Two parallel steel beams on top of a machine have their centre lines 400 mm apart. Each is a box section 101.6 mm wide with 10 mm corner radii, and their tops are level. Near each end of the pair a small platform has to bridge them. At one end it carries a valve block of 3.2 kg, held by two M6 screws 260 mm apart in line across the gap, through lugs 4 mm thick. At the other end it carries a beacon with an M20 stem 22 mm long and a 10 mm nut. One pattern should serve both ends. Twenty-four a year are wanted.

A flat plate does both jobs. At 500 mm long it covers almost the full width of both beams and stops 0.8 mm inside their outer faces. Its ends hang about 6 mm above the beams' rounded corners, so they are not welded; fillets run along its two long edges instead, where these cross the 81.6 mm flat on top of each beam. The 240 mm width gives the valve block room for its hoses.

The beacon's stem limits the thickness: 22 mm less a 10 mm nut leaves 12 mm. With 9.53 mm of S235 the nut fits fully, and an M6 x 10 screw still has 6 mm of thread below the lug. All holes fall in the 298 mm gap between the beams, so the nut can be reached from below: an M20 thread in the middle and M6 threads at 130 mm either side. The plate is lasered with 10 mm corner radii, and the threads are tapped afterwards.

The part in CadQuery (millimetres):

```python
"""Gantry cap."""

import cadquery as cq

PLATE_10 = 9.53
BOX_LUG = 20
PORTAL_CAP = (500, 240)
VALVE_TERMINAL = (110, 240, 90)
BOTH = (1, -1)


def plate(length, width, thick, holes=(), corner=0):
    """A rectangle about its middle. holes: (x, y, d)."""
    piece = cq.Workplane("XY").box(length, width, thick)
    if corner:
        piece = piece.edges("|Z").fillet(corner)
    for x, y, d in holes:
        piece = piece.cut(cq.Workplane("XY").center(x, y).circle(d / 2).extrude(thick, both=True))
    return piece


def box_screws(size):
    return [(0, s * (size[1] + BOX_LUG) / 2) for s in BOTH]


result = plate(*PORTAL_CAP, PLATE_10, [(0, 0, 20), *[(y, x, 6) for x, y in box_screws(VALVE_TERMINAL)]], corner=10)
```
